The part turns with the handlebar of a small electric cart and carries the steering down to the arm that moves the tie rods. Distances run down its axis from the handlebar's centre.

- The handlebar clamp has a 20 mm socket from 15 to 48 mm, with a 6 mm pin running fore and aft at 25 mm.
- A collar with a set screw sits on it from 180 to 192 mm and takes the end float.
- Two plastic bushes with a 20.1 mm bore guide it, at 192 to 215 mm and 474.5 to 497.5 mm.
- The steering arm's hub has a 20 mm bore from 498 to 521 mm, with a 6 mm pin running left to right at 513 mm.

It must take 60 N·m of steering torque and a 400 N sideways pull at the handlebar. It should be light and resist rust where it runs in the bushes. Five a year.

All four neighbours want one 20 mm diameter, so a plain tube with no steps will do. I saw 506 mm of S355 precision tube with a 15 mm bore and grind it to 19.96 mm. It then slides into socket and hub and turns in the bushes with about 0.14 mm of play.

The 400 N pull bends it most in the upper bush: 400 × 205 mm = 82 N·m, or about 155 MPa. Torque adds 56 MPa of shear. A solid bar would more than double the weight, 1.25 kg against 0.54 kg, for strength the part does not need.

The two 6 mm cross holes lie at right angles to each other, as the pins do. Each pin bears on the 2.5 mm wall at about 230 MPa under 60 N·m, and 5 mm of metal remains beyond the lower hole. Zinc plating keeps the running surfaces smooth.

CAD program (CadQuery, mm):

```python
"""Column. Ground tube; z = 0 is the handlebar's centre."""

import cadquery as cq

COLUMN_D, COLUMN_BORE, COLUMN_TOP, COLUMN_END = 20, 15, 15, 521
COLUMN_PLAY = 0.04
DROP_PIN_AT = 513
DROP_PIN_D = 6
STEM_PIN_AT = 25
STEM_PIN_D = 6


def ring(bore, outside, length):
    return cq.Workplane("XY").circle(outside / 2).circle(bore / 2).extrude(length)


stem_pin = (
    cq.Workplane("XZ", origin=(0, 0, -STEM_PIN_AT))
    .circle(STEM_PIN_D / 2)
    .extrude(COLUMN_D, both=True)
)
drop_pin = (
    cq.Workplane("YZ", origin=(0, 0, -DROP_PIN_AT))
    .circle(DROP_PIN_D / 2)
    .extrude(COLUMN_D, both=True)
)

column = (
    ring(COLUMN_BORE, COLUMN_D - COLUMN_PLAY, COLUMN_END - COLUMN_TOP)
    .translate((0, 0, -COLUMN_END))
    .cut(stem_pin)
    .cut(drop_pin)
)

result = column
```
